- Joins a robot hand to its arm. Datum: wrist axis, z from the arm's face, −y toward the hand's back; mm.
- Arm adapter: shoulder 46 diameter; hollow spigot 38 × 8, bore 32; radial M3 threads at z 4.6, at 60, 120, 240, 300°; pin 2 × 3 at (0, −21).
- Palm covers start at z 10.3 on a rounded outline, x −37.3 to 33.5, y −28.2 to 24.
- Thumb bracket on top: M2.5 threads (−26.5, −16), (−31.3, −2.5), (−27, 13.5); pin (−22, −1.5).
- Palm frame on top: M3 threads (24.5, −12), (24, 3.5); pin (25.5, −6.5).
- Circuit board on top: M2 screws (−14.5, −17.3), (17, −16.8), (−14.3, 16.8). Its plug, 10 × 8, hangs into the spigot at (8, −3), and a row of solder pins stands out below at y 13.5, x −9.4 to 6.8. It sheds 5 W over x −13 to 2, y −12 to 8, through a 0.5 pad.
- Hoop: M2 screw (−21, −22). Back cover: M2 screw along y at (0, −26), z 13.7.
- Bending: 21 N m. 200 a year.

The base must turn a round foot into the palm's wide outline within 10.3 mm, carry 21 N m and lead heat into the arm. Aluminium does all three, and 6061-T6 milled from plate needs no tooling.

The outside is a shallow bowl. The socket is 38 mm wide and 8.3 mm deep, so the shoulder seats before the spigot bottoms. Bending loads the M3 screws on one side: 21 N m over about 39 mm is 540 N, or 270 N a screw. On 2.5 mm of wall that is 270 / (3 × 2.5) = 36 MPa.

Screws for bracket and frame come from below, with 2 and 3 mm of metal under their heads. The socket's roof is open for the plug, except for a shelf 1.6 mm thick under the hot area. Its top lies 0.4 mm below the board, which squeezes the pad by a fifth. A small lug at the back takes the cover's screw.

The model, in build123d:

```python
"""Wrist base."""

import math
from bisect import bisect
from collections import namedtuple
from itertools import accumulate
from build123d import *

Hole = namedtuple("Hole", "kind at way d depth pitch corner", defaults=(0, None))  # pitch: of a fine thread; corner: of a hexagon
PALMAR = (0, 1, 0)
UP = (0, 0, 1)
DOWN = (0, 0, -1)
PITCH = {1.6: 0.35, 2: 0.4, 2.5: 0.45, 3: 0.5}  # ISO 261, coarse
CLEAR = {1.6: 1.8, 2: 2.2, 2.5: 2.7, 3: 3.4}  # ISO 273 clearance holes
FAR = 60  # a cut that goes right through
PLAY = 0.1  # a margin for picking the window's corners
SEAM = 0.3  # the window in the roof stays so far inside the socket's wall
DOWEL_SEAT, DOWEL_D = 2.03, 2  # a locating pin slides into one piece, and its grooved half is pressed into the other
LEAD_IN = 0.3  # chamfer at the mouth of each seat
FINGER_PITCH = 22
LARGE_R = 2.4
PARTING, WRIST_TOP = -9, 10.3
PALM_ROWS = [(4, 34.6, 30.8, -26, 23.6, 2.9, 4, 2.6, 0.1, 0), (WRIST_TOP, 36.7, 33.5, -28.2, 24, 3, 4, 2.6, 0.1, 0), (22, 40.2, 37.8, -32, 24.5, 3.2, 3.6, 2.6, 0.08, 0),
             (34, 43, 41.5, -35, 23.5, 3.4, 3.2, 2.6, 0.04, 0), (47, 44.8, 44, -36, 20, 3.5, 2.7, 2.7, 0, 0), (62, 45.7, 45.4, -36, 13.5, 3.6, 2.2, 2.9, 0, 0),
             (78, 46.5, 46.5, -35.3, 6.6, 3.6, 2.5, 3.2, 0, 0), (92, 47, 47, -33.6, 4.2, 3.6, 3.1, 3.4, 0, 1.6), (104, 46.8, 46.8, -30.8, 3.8, 3.9, 3.2, 3.4, 0, 3.9),
             (123, 46, 46, -25.8, 3.6, 4.5, 3.2, 3.4, 0, 4.6)]
VALLEY_HALF = 9
WRIST_SCREW_Z = 13.7
HOOP_SCREWS = [(-21, -22), (-14.3, 16.8)]
WRIST_D, SPIGOT_D, BOWL = 46, 38, 0.06
SPIGOT_DEPTH, SHELF, SHELF_TOP = 8.3, (2.4, 10.5), 9.9  # a shelf over the spigot, up to this x and y, takes the power board's heat
RADIAL_Z, RADIAL_ANGLES, RADIAL_SEAT, RADIAL_RECESS = 4.6, (60, 120, 240, 300), 21.5, 6
BRACKET_SCREWS, FRAME_SCREWS = [(-26.5, -16), (-31.3, -2.5), (-27, 13.5)], [(24.5, -12), (24, 3.5)]
WRIST_DOWELS, ADAPTER_DOWEL = [(-22, -1.5), (25.5, -6.5)], (0, -21)  # the adapter's pin lets the hand go on one way round only
BRACKET_SEAT, FRAME_SEAT = 8.3, 7.3
WRIST_HOLLOWS = [((-25, -9), 6, 5.5), ((-25.2, 5), 8, 5), ((21.5, 13.5), 5, 4.5)]  # place, diameter and depth
LUG_HALF = 3.5
LUG_TOP = 17
LUG_Y = (-26, -21.5)
POWER_SCREWS = [(-14.5, -17.3), (17, -16.8), HOOP_SCREWS[1]]


def spot(axis, along, a, b):
    return Vector({"X": (along, a, b), "Y": (a, along, b), "Z": (a, b, along)}[axis])


def outline(axis, along, corners):
    """A closed sketch across an axis, from corners (a, b) or (a, b, radius)."""
    points, ends, edges = [spot(axis, along, *c[:2]) for c in corners], [], []
    for k, (corner, p) in enumerate(zip(corners, points)):
        back, on = (points[k - 1] - p).normalized(), (points[(k + 1) % len(points)] - p).normalized()
        r, half = corner[2] if len(corner) > 2 else 0, math.radians(back.get_angle(on)) / 2
        reach = r / math.tan(half)
        ends.append((p + back * reach, p + (back + on).normalized() * (r / math.sin(half) - r) if r else None, p + on * reach))
    for k, (start, middle, end) in enumerate(ends):
        if (start - ends[k - 1][2]).length > 1e-6:
            edges.append(Edge.make_line(ends[k - 1][2], start))
        if middle is not None:
            edges.append(Edge.make_three_point_arc(start, middle, end))
    return Face(Wire(edges))


def polar(r, angle):
    return r * math.cos(math.radians(angle)), r * math.sin(math.radians(angle))


def oblong(a0, a1, b0, b1, r=0):
    return [(a0, b0, r), (a1, b0, r), (a1, b1, r), (a0, b1, r)]


def hexagon(across, r=0, a=0, b=0):
    corner = across / math.sqrt(3)
    return [(a + corner * math.cos(k * math.pi / 3), b + corner * math.sin(k * math.pi / 3), r) for k in range(6)]


def prism(axis, start, end, corners):
    return Solid.extrude(outline(axis, start, corners), spot(axis, end - start, 0, 0))


def rod(axis, start, end, d, a=0, b=0):
    return Solid.make_cylinder(d / 2, abs(end - start), Plane(spot(axis, start, a, b), z_dir=spot(axis, end - start, 0, 0)))


def pad(axis, start, end, corners, mode=Mode.ADD):
    extrude(outline(axis, start, corners), abs(end - start), dir=spot(axis, math.copysign(1, end - start), 0, 0), mode=mode)


def hole_profile(hole):
    """(radius, depth) down a hole. Tapped and reamed holes have their pilot and its point below them."""
    r, point = hole.d / 2, math.tan(math.radians(31))
    if hole.kind == "sink":
        return [(r, -hole.depth), (r, 0), (r - (deep := 2 * LEAD_IN if hole.depth < 0.1 else r - 0.5), deep), (0, deep)]
    if hole.kind == "tap":
        pitch = hole.pitch or PITCH[hole.d]
        core, deep = r - pitch / 2, hole.depth + 2 * pitch
        return [(r, 0), (r, hole.depth), (core, hole.depth), (core, deep), (0, deep + core * point)]
    if hole.kind == "dowel":
        return [(r, 0), (r, hole.depth), (r - 0.1, hole.depth), (r - 0.1, hole.depth + 0.6), (0, hole.depth + 0.6 + (r - 0.1) * point)]
    return [(r, 0), (r, hole.depth), (0, hole.depth + (r * point if hole.kind == "drill" else 0))]


def drill(holes):
    """Kinds: drill, flat (flat-bottomed), sink (90 degrees), tap, nut (tapped through), ream (through), dowel (reamed, blind), seat (reamed in a deeper hole), bore, hex (broached)."""
    for hole in holes:
        profile = hole_profile(hole)
        cutter = prism("Z", 0, hole.depth, hexagon(hole.d)) if hole.kind == "hex" else Solid.revolve(outline("Y", 0, [(0, profile[0][1]), *profile]), 360, Axis.Z)
        add(Plane(hole.at, x_dir=hole.corner, z_dir=hole.way) * cutter, mode=Mode.SUBTRACT)


def lead_in(hole, both=False):
    """The hole with a chamfer at its mouth, or at both ends."""
    ends = [(hole.at, hole.way), (tuple(a + w * hole.depth for a, w in zip(hole.at, hole.way)), tuple(-w for w in hole.way))]
    return [hole, *(Hole("sink", at, way, hole.d + 2 * LEAD_IN, 0.02) for at, way in ends[:1 + both])]


def full(value, fullness):
    return math.copysign(abs(value) ** (2 / fullness), value)


def spread(fine, count):
    """Points at even distances along a fine polyline."""
    run = [0, *accumulate(math.dist(a, b) for a, b in zip(fine, fine[1:]))]
    spots = [(bisect(run, s := run[-1] * k / count) - 1, s) for k in range(count)]
    return [Vector(*(u + (v - u) * (s - run[i]) / (run[i + 1] - run[i]) for u, v in zip(fine[i], fine[i + 1]))) for i, s in spots] + [Vector(*fine[-1])]


def palm_section(z, thumb, little, back, front, n_back, n_thumb, n_little, flare, valley, middle=PARTING, inset=0):
    fine = []
    for k in range(481):
        t = (k + 120) * math.pi / 240
        c, s = (0 if k % 240 == 0 else math.cos(t)), (0 if k % 240 == 120 else math.sin(t))
        n, half = n_back if s < 0 else n_thumb if c < 0 else n_little, thumb if c < 0 else little
        x, y = half * full(c, n), (middle - back if s < 0 else front - middle) * full(s, n)
        fine.append((x * (1 + flare * y * y / (y + 8) / half) if x < 0 < y else x, middle + y, z))
    counts = (10, 20, 20, 10)
    points = [p for k, count in enumerate(counts) for p in spread(fine[120 * k:120 * k + 121], count)[:-1]]
    dip = lambda x: sum(math.cos(math.pi / 2 * min(abs(x - k * FINGER_PITCH) / (VALLEY_HALF + inset / 2), 1)) ** 2 for k in (-1, 0, 1))
    points = [p + Vector(0, valley * dip(p.X) * (p.Y < middle), 0) for p in points]
    return Wire([Edge.make_spline(points, periodic=True, parameters=[0, *accumulate(20 / count for count in counts for _ in range(count))])])


WRIST_HOLES = ([hole for at, d, seat, head in [(at, 2.5, BRACKET_SEAT, 5) for at in BRACKET_SCREWS] + [(at, 3, FRAME_SEAT, 6) for at in FRAME_SCREWS]
                for hole in (Hole("flat", (*at, 0), UP, head, seat), Hole("drill", (*at, seat), UP, CLEAR[d], WRIST_TOP - seat))]
               + [hole for at in WRIST_DOWELS for hole in lead_in(Hole("dowel", (*at, WRIST_TOP), DOWN, DOWEL_D, 3.2))]
               + [Hole("flat", (*at, WRIST_TOP), DOWN, d, depth) for at, d, depth in WRIST_HOLLOWS]
               + lead_in(Hole("dowel", (*ADAPTER_DOWEL, 0), UP, DOWEL_SEAT, 3.2))
               + [Hole("tap", (*at, WRIST_TOP), DOWN, 2, 4.4) for at in POWER_SCREWS] + [Hole("tap", (*HOOP_SCREWS[0], WRIST_TOP), DOWN, 2, 3.6)]
               + [Hole("nut", (0, LUG_Y[0], WRIST_SCREW_Z), PALMAR, 2, LUG_Y[1] - LUG_Y[0])]
               + [hole for a in RADIAL_ANGLES for hole in (Hole("flat", (*polar(RADIAL_SEAT + 12, a), RADIAL_Z), (*polar(-1, a), 0), RADIAL_RECESS, 12),
                                                            Hole("drill", (*polar(RADIAL_SEAT, a), RADIAL_Z), (*polar(-1, a), 0), CLEAR[3], RADIAL_SEAT - SPIGOT_D / 2 + 0.2))]
               + lead_in(Hole("bore", (0, 0, 0), UP, SPIGOT_D, SPIGOT_DEPTH)))
holes = WRIST_HOLES

r, top = WRIST_D / 2, (*PALM_ROWS[1], PARTING)
foot = (0, r, r, -r, r, 2, 2, 2, 0, 0, 0)
belly = [(a + b) / 2 + (b - a) * BOWL * bool(k) for k, (a, b) in enumerate(zip(foot, top))]
with BuildSketch() as window:  # for the board's plug, and for the pins under the board
    Circle(SPIGOT_D / 2 - SEAM)
    add(outline("Z", 0, oblong(-FAR, SHELF[0], -FAR, SHELF[1])), mode=Mode.SUBTRACT)
    fillet([corner for corner in window.vertices() if corner.X < SHELF[0] + PLAY], LARGE_R)
with BuildPart() as base:
    add(Solid.make_loft([palm_section(*row) for row in (foot, belly, top)]))
    pad("Z", WRIST_TOP, LUG_TOP, oblong(-LUG_HALF, LUG_HALF, *LUG_Y))
    add(rod("Z", SHELF_TOP, WRIST_TOP, SPIGOT_D), mode=Mode.SUBTRACT)
    extrude(window.sketch, WRIST_TOP, dir=UP, mode=Mode.SUBTRACT)
    drill(holes)

result = base.part
```
